Design the piece that joins a robot's driven axle to its wheel. Datum is the outer bearing's outer face, with distances measured outward.

- Axle: 55.04 mm in diameter, ending at 81.5 mm. A key 16 mm wide and 70 mm long stands 4 mm out of it.
- A shaft seal for 90 mm diameter, with dirt lips, lies from 6 to 18 mm. The bearing housing ends at 18 mm.
- The wheel disc's inner face is at 76 mm. It has a 92.4 mm centre hole and eight M10 screws on a 132 mm circle.
- A cap 77 mm in diameter and 12 mm thick is drawn toward the axle by three screws. It must clamp this piece against the bearing, flush at 96 mm, over a gasket 69 mm in diameter and 3 mm thick. Three 19 mm holes in the gasket, between those for the screws, take the squeezed rubber.

Loads: 950 N·m, 6 kN wheel load, and 4.1 kN sideways at 365 mm radius. It works in slurry. 400 a year.

Nearly every face here is round and concentric, so the hub is turned from C45 bar.

The bore is 55.00 mm, 0.04 mm under the axle, and goes on hot. The grip is about 47 MPa. At friction 0.12 that holds roughly 2 kN·m, twice the peak torque, and the broached keyway backs it up.

The nose is 90 mm in diameter, hardened and ground from 4 to 22 mm, so grit under the seal's lips wears it slowly. The flange is 165 mm across and 18 mm thick, which lets the M10 screws engage over 1.7 diameters. A 92 mm pilot centres the disc, so the screws only clamp.

A 78 mm recess takes the cap, which bears on steel. Below it, a seat 71 mm wide and 2.5 mm deep squeezes the 3 mm gasket and seals bore and keyway. The outside is painted, except for the fits, the ground nose and the clamped faces.

CAD program (CadQuery, mm):

```python
"""Wheel hub."""

import cadquery as cq

DISC_Y = 600
HUB_PCD = 132
OUTER_CONE_Y = 524
SEAL_D = 90
SEAL_LAND = 22
HUB_BORE = 55
HUB_KEY = (16, 10, 70, 6)
HUB_FLANGE_D = 165
HUB_FLANGE_T = 18
HUB_PILOT_D = 92
HUB_END_Y = 620
CAP_D = 77
CAP_T = 12
GASKET_SEAT_D = 71
GASKET_ROOM = 2.5
SHAFT_END_Y = HUB_END_Y - CAP_T - GASKET_ROOM


def keyway_top(key, d):
    return d / 2 - key[3] + key[1] + 0.3


def hub_blank(stock=0):
    """The hub as turned, with stock in its bore and on the seal's land for grinding."""
    bore, nose, flange, pilot, recess = HUB_BORE / 2 - stock, SEAL_D / 2, HUB_FLANGE_D / 2, HUB_PILOT_D / 2, CAP_D / 2 + 0.5
    face, end, floor = DISC_Y - OUTER_CONE_Y, HUB_END_Y - OUTER_CONE_Y, SHAFT_END_Y - OUTER_CONE_Y
    back = face - HUB_FLANGE_T
    return (
        cq.Workplane("XZ")
        .moveTo(bore + stock + 1, 0)
        .lineTo(nose - 1.5, 0)
        .lineTo(nose + stock, 4 + stock * 4 / 1.5)
        .lineTo(nose + stock, SEAL_LAND)
        .lineTo(nose + 2, SEAL_LAND)
        .lineTo(nose + 2, back - 5)
        .tangentArcPoint((nose + 7, back), relative=False)
        .lineTo(flange - 1, back)
        .lineTo(flange, back + 1)
        .lineTo(flange, face)
        .lineTo(pilot, face)
        .lineTo(pilot, end - 1)
        .lineTo(pilot - 1, end)
        .lineTo(recess, end)
        .lineTo(recess, end - CAP_T)
        .lineTo(GASKET_SEAT_D / 2, end - CAP_T)
        .lineTo(GASKET_SEAT_D / 2, floor)
        .lineTo(bore, floor)
        .lineTo(bore, 1 + stock)
        .close()
        .revolve(360, (0, 0, 0), (0, 1, 0))
    )


face, end = DISC_Y - OUTER_CONE_Y, HUB_END_Y - OUTER_CONE_Y
keyway = cq.Workplane("XY").box(keyway_top(HUB_KEY, HUB_BORE), HUB_KEY[0], end, centered=(False, True, False))
screw_holes = (
    cq.Workplane("XY", origin=(0, 0, face))
    .polarArray(HUB_PCD / 2, 0, 360, 8)
    .circle(10 / 2)
    .extrude(-HUB_FLANGE_T)
)
hub = hub_blank().cut(keyway).cut(screw_holes)

result = hub
```
